In a robot's elbow, a motor pinion of module 2 with 45 teeth, 16 mm wide, must drive a 25 mm steel tube whose axis lies 117 mm away. Design the wheel on that tube, for 12.5 N m at peak and about 2,600 rpm in an oil bath. The tube's wall is thin and should not be cut. The wheel goes in last, through an opening whose lower part is round, 158 mm across and centred 21 mm above the tube's axis. Behind the opening's lip there are 21 mm before the tube's end, and a 12 mm shaft sticks out of the tube through that space. On this shaft a washer 24 mm across, a shim ring and a circlip take up the last 3.5 mm before the tube. Yearly need: 400.

The spacing leaves 117 − 45 = 72 teeth, 148 mm over the tips. To pass the opening the wheel must be lifted 21 + 74 − 79 = 16 mm, while the 12 mm shaft already stands in its bore. The bore therefore needs a radius of at least 16 + 6 = 22 mm. I make it 50 mm across, which suits a stock cone clamp bush on a 25 mm tube, and the tube needs no keyway. While lifted, the wheel can't pass over the 24 mm washer, which would take a radius of 16 + 12 = 28 mm, so it has 21 − 3.5 = 17.5 mm behind the lip. A width of 15 mm fits.

At 12.5 N m the tooth force is 12.5 / 0.072 = 174 N, and the flanks see about 220 MPa. Tempered 42CrMo4 bears some 700, so the blank is turned from bar as sold, ground in the bore and hobbed last, with no hardening to distort the teeth. It stays a plain ring without hub or web.

The part in build123d (millimetres):

```python
"""Bend wheel."""

import math
from collections import namedtuple
from build123d import *

Z = Vector(0, 0, 1)
UP = (Align.CENTER, Align.CENTER, Align.MIN)
DOWN = (Align.CENTER, Align.CENTER, Align.MAX)
PITCH = {3: 0.5, 4: 0.7, 5: 0.8, 6: 1, 8: 1.25, 10: 1.5, 12: 1.75, 16: 2, 20: 2.5}
Gear = namedtuple("Gear", "module teeth start end hardened", defaults=(False,))
Turned = namedtuple("Turned", "outside inside grooves leads", defaults=((), (), (0, 0)))  # steps along z and grooves in the bore, each (diameter, from, to); how deep the ends are coned for a seal


def polar(radius, angle):
    return radius * math.cos(math.radians(angle)), radius * math.sin(math.radians(angle))


REAM_STOCK = 0.3
CHAMFER = 0.5
LEAD_SLOPE = 3  # a cone that leads a seal's lip on is so many times as long as it is deep: 18 degrees
BACKLASH, DISTORTION = 0.05, 0.1  # each gear's share, and what is added if it is hardened after cutting
LOBE_DISTANCE = 117
BEND_GEAR = Gear(2, 45, 62, 78)
BEND_WHEEL_GEAR = Gear(2, LOBE_DISTANCE - BEND_GEAR.teeth, 0, 15)
BEND_WHEEL = Turned([(148, 0, 15)], [(50, 0, 15)])  # its wide bore lets it in over the case's lip


def drill_size(holes):
    """The stock drill that goes before a tap or a reamer."""
    if holes.kind not in ("tap", "ream"):
        return holes.d
    core = holes.d - (REAM_STOCK if holes.kind == "ream" else holes.pitch or PITCH[holes.d])
    return round(core, 1) if core < 13 else round(core * 2) / 2


def drilled_depth(holes):
    """How far the drill's full diameter goes: past the thread or the reamed length."""
    return holes.depth + {"tap": 2.5 * (holes.pitch or PITCH.get(holes.d, 0)), "ream": 1.5}.get(holes.kind, 0) * (not holes.through)


def drill(*patterns):
    """Holes; a blind one ends in its drill's point."""
    cutters = []
    for h in patterns:
        r, deep = h.d / 2, drilled_depth(h)
        core, full = drill_size(h) / 2, deep if h.kind == "ream" else h.depth
        if h.through or h.kind == "flat":
            end = [(r, -h.depth - h.through), (0, -h.depth - h.through)]
        else:
            end = list(dict.fromkeys([(r, -full), (core, -full), (core, -deep), (0, -deep - 0.6 * core)]))
        cutter = Solid.revolve(Face(Wire.make_polygon([(u, 0, v) for u, v in [(0, 1), (r, 1), *end]])), 360, Axis.Z)
        cutters += [cutter.moved(h.face.location * Pos(*p)) for p in h.points]
    add(cutters, mode=Mode.SUBTRACT)


def spin(face, points, radii=None, mode=Mode.ADD):
    """An outline of (radius, height) turned about the face's normal; radii rounds some of its corners."""
    with BuildSketch() as outline:
        Polygon(*points, align=None)
        for corner, radius in (radii or {}).items():
            fillet(outline.vertices().sort_by_distance((*points[corner], 0))[0], radius)
    add(Solid.revolve(Plane.XZ * outline.face(), 360, Axis.Z).moved(face.location), mode=mode)


def boss(face, d, height, mode=Mode.ADD):
    """A cylinder from the face: outward, or inward with a negative height."""
    with Locations(face):
        Cylinder(d / 2, abs(height), align=UP if height > 0 else DOWN, mode=mode)


def step_line(steps, side, edge=CHAMFER, leads=(0, 0)):
    """(radius, z) along steps with their edges chamfered; side is 1 outside and -1 in a bore."""
    points = []
    for k, (d, start, end) in enumerate(steps):
        for z, way, other in ((start, 1, k - 1), (end, -1, k + 1)):
            rise = side * (d - steps[other][0]) / 2 if 0 <= other < len(steps) else d
            if side < 0 and d < 25 and 0 <= other < len(steps):  # a drilled step stays sharp
                rise = 0
            c = min(edge, 0.3 * (end - start), rise / 2)
            lead = 0 if 0 <= other < len(steps) else leads[way < 0]
            points += [(d / 2 - side * (lead or c), z), (d / 2, z + way * (LEAD_SLOPE * lead or c))][::way] if rise > 0 else [(d / 2, z)]
    return points


def turn(shape):
    outside = step_line(shape.outside, 1, leads=shape.leads)
    spin(Plane.XY, outside + (step_line(shape.inside, -1) or [(0, outside[0][1]), (0, outside[-1][1])])[::-1])
    for d, start, end in shape.grooves:
        boss(Plane.XY.offset(start), d, end - start, Mode.SUBTRACT)


def backlash(gear):
    return round(BACKLASH + DISTORTION * gear.hardened, 2)


def cut_teeth(gear):
    """Involute teeth of 20 degrees, with a tooth on +x."""
    m, pitch = gear.module, gear.module * gear.teeth / 2
    base, root = pitch * math.cos(math.radians(20)), pitch - 1.25 * m
    roll = lambda r: math.tan(a := math.acos(min(base / r, 1))) - a
    flank = lambda r, side: polar(r, side * math.degrees((math.pi * m / 2 + backlash(gear)) / (2 * pitch) + roll(r) - roll(pitch)))
    foot = max(base, root + 0.45 * m)
    with BuildSketch() as gap:
        with BuildLine():
            for side in (1, -1):
                ThreePointArc(flank(foot, side), flank(pitch, side), flank(pitch + 1.1 * m, side))
            Line(flank(pitch + 1.1 * m, 1), flank(pitch + 1.1 * m, -1))
            half = flank(foot, 1)[1]
            Polyline(flank(foot, 1), (root + 0.12 * m, half - 0.14 * m), (root, half - 0.36 * m), (root, 0.36 * m - half), (root + 0.12 * m, 0.14 * m - half), flank(foot, -1))
        make_face()
    cutter = Solid.extrude(Pos(0, 0, gear.start) * gap.face(), Z * (gear.end - gear.start))
    add([Rot(0, 0, (k + 0.5) * 360 / gear.teeth) * cutter for k in range(gear.teeth)], mode=Mode.SUBTRACT)


def hub_keyway(key, bore, start, end):
    with Locations((0, 0, start)):
        Box(bore / 2 + key.hub_depth, key.width, end - start, align=(Align.MIN, Align.CENTER, Align.MIN), mode=Mode.SUBTRACT)


def keyway_run(shape):
    """A blind keyway ends in the groove at the bore's floor, where the chips break off."""
    bore, start, end = shape.inside[0]
    return bore, start, end - 2 * bool(shape.grooves)


shape = BEND_WHEEL
gear = BEND_WHEEL_GEAR
key = None
holes = ()

with BuildPart() as wheel:
    turn(shape)
    cut_teeth(gear)
    if key:
        hub_keyway(key, *keyway_run(shape))
    if holes:
        drill(*holes)

result = wheel.part
```
